Under the bearing housing of a small vertical spindle, a carrier must hold the motor's stator, two encoder read heads and a slip ring support. Depths count down from the housing's end face. The housing has an 89.97 mm register, 3 deep, a 65 mm tube inside it down to 20, and six M4 screws on a 99 mm circle reaching 7 mm out of the face. The stator is 85 mm across, from 28 to 41, with end windings 5.5 mm longer each way and up to 80.6 across; it gives 2.4 N m peak, and its rotor runs at a 0.6 mm gap. A 46 mm nut turns from 46 to 56. The read heads stand on a plane at 53, each with two M3 screws 18 apart, 35.3 mm either side of the axis; two M4 posts stand there, 94 apart at right angles to the heads. Motor leads leave downward at 36.5 mm radius, a thermistor's opposite. All must pass a 108 mm bore. Quantity: 40 a year.

The stator must be centred, cooled and held, so one turned cup of 6061 does all three; aluminium carries the windings' heat to the housing. At 107.6 mm across it still passes the 108 mm bore.

A 90 mm register centres it within 0.03 mm of play, small against the 0.6 mm motor gap. The stator slides in from the top to a shoulder at 41 and is bonded in an 85.05 mm bore. At 2.4 N m the bond carries 56 N over 3,470 mm², or 0.016 MPa. The wall around it is 11 mm thick, enough for the six M4 threads above and the two for the posts below.

Below the shoulder an 82.6 mm room clears the windings. The floor is 5 mm thick and ends at 53, where the read heads stand in tapped M3 holes. Its 54 mm bore clears the nut, an 18 x 8 mm slot passes the motor leads, and a 5 mm hole opposite takes a thermistor's lead.

CAD program (build123d, mm):

```python
"""Spindle cap. z = 0 is the housing's end face, and z points down.

BARREL_END, CAP_END and SMALL_STATOR_AT are heights from a point 73 mm above that face.
"""

import math
from build123d import *

BIG_SCALE = dict(od=100, bore=80, width=10, pcd=90)
READER = dict(length=36, deep=17, high=16.5, screws=18, sink=5, gap=0.8)
BARREL_D = 108
BARREL_END = -73
REGISTER_D, REGISTER_H, CAP_PCD = 90, 3, 99
CAP_END, CAP_FLOOR_T, CAP_BORE = -126, 5, 54
SMALL_MOTOR = dict(od=85, stack=13, coil=5.5, gap_d=63, bore=51, rim=2.2, slots=18, poles=20, wire=2)
SMALL_STATOR_AT = -101
SMALL_SCALE = dict(od=52, bore=26, width=10, sink=3.5)
BRIDGE_SPAN = 94
LEAD_SLOT, SMALL_LEAD_ANGLE, THERMISTOR_HOLE = (18, 8), -45, 5  # in the cap, seen from below; the thermistor's hole lies opposite
PITCH = {2.5: 0.45, 3: 0.5, 4: 0.7, 5: 0.8, 6: 1, 8: 1.25, 10: 1.5}
BOND = 0.05


def polar(d, angles):
    return [(d / 2 * math.cos(math.radians(a)), d / 2 * math.sin(math.radians(a))) for a in angles]


def circle_of(d, count, start=0):
    return polar(d, [start + k * 360 / count for k in range(count)])


def corners_of(w, h, x=0, y=0):
    return [(x + sx * w / 2, y + sy * h / 2) for sx, sy in ((1, 1), (-1, 1), (-1, -1), (1, -1))]


def under(z):
    """The plane at z that faces -z, with x kept."""
    return Plane(origin=(0, 0, z), x_dir=(1, 0, 0), z_dir=(0, 0, -1))


def chamfered(outline):
    """(radius, z) corners of an outline of (diameter, z) or (diameter, z, chamfer)."""
    flat, out = [Vector(p[0] / 2, p[1]) for p in outline], []
    for k, p in enumerate(outline):
        ends = [flat[k] + (flat[j % len(flat)] - flat[k]).normalized() * p[2] for j in (k - 1, k + 1)] if len(p) > 2 else [flat[k]]
        out += [(v.X, v.Y) for v in ends]
    return out


def half_section(outline):
    return Plane.XZ * Face(Wire.make_polygon(chamfered(outline)))


def holes(plane, points, d, depth):
    """Cutters for holes that go into a plane."""
    return [plane.location * Pos(*p) * Solid.make_cylinder(d / 2, depth, under(0)) for p in points]


def tapped(plane, points, d, depth):
    """Cutters for blind threads: the thread, and the tapping drill three pitches further."""
    return holes(plane, points, d, depth) + holes(plane, points, round(d - PITCH[d], 1), depth + 3 * PITCH[d])


def cut(*cutters):
    for group in cutters:
        add(group, mode=Mode.SUBTRACT)


def lead_radius(motor):
    return (motor["od"] / 2 - motor["rim"] + motor["gap_d"] / 2 + 1.3) / 2


BIG_READER_R, SMALL_READER_R = (scale["od"] / 2 + READER["gap"] + READER["deep"] / 2 for scale in (BIG_SCALE, SMALL_SCALE))
CAP_HOLES = circle_of(CAP_PCD, 6)
BRIDGE_HOLES, CAP_READER_HOLES = circle_of(BRIDGE_SPAN, 2), corners_of(READER["screws"], 2 * SMALL_READER_R)
SMALL_LEADS, THERMISTOR_LEAD = circle_of(2 * lead_radius(SMALL_MOTOR), 2, SMALL_LEAD_ANGLE)
CAP_T, CAP_D, CAP_SHOULDER = BARREL_END - CAP_END, BARREL_D - 0.4, BARREL_END - SMALL_STATOR_AT + SMALL_MOTOR["stack"]
COIL_ROOM, STATOR_BORE = SMALL_MOTOR["od"] - 2 * SMALL_MOTOR["rim"] + 2, SMALL_MOTOR["od"] + BOND
SPINDLE_CAP = [(REGISTER_D, 0, 0.5), (CAP_D, 0, 0.3), (CAP_D, CAP_T, 0.5), (CAP_BORE, CAP_T, 0.5), (CAP_BORE, CAP_T - CAP_FLOOR_T), (COIL_ROOM, CAP_T - CAP_FLOOR_T),
               (COIL_ROOM, CAP_SHOULDER), (STATOR_BORE, CAP_SHOULDER), (STATOR_BORE, REGISTER_H + 0.5, 0.5), (REGISTER_D, REGISTER_H + 0.5)]

with BuildPart() as cap:
    revolve(half_section(SPINDLE_CAP), Axis.Z)
    face = Plane.XY.offset(CAP_T)
    cut(tapped(under(0), CAP_HOLES, 4, 10), tapped(face, BRIDGE_HOLES, 4, 10))
    cut(holes(face, CAP_READER_HOLES, 3, CAP_FLOOR_T), holes(face, [THERMISTOR_LEAD], THERMISTOR_HOLE, CAP_FLOOR_T))
    with BuildSketch(face):
        with Locations(SMALL_LEADS):
            SlotOverall(*LEAD_SLOT, rotation=SMALL_LEAD_ANGLE + 90)
    extrude(amount=-CAP_FLOOR_T, mode=Mode.SUBTRACT)

result = cap.part
```
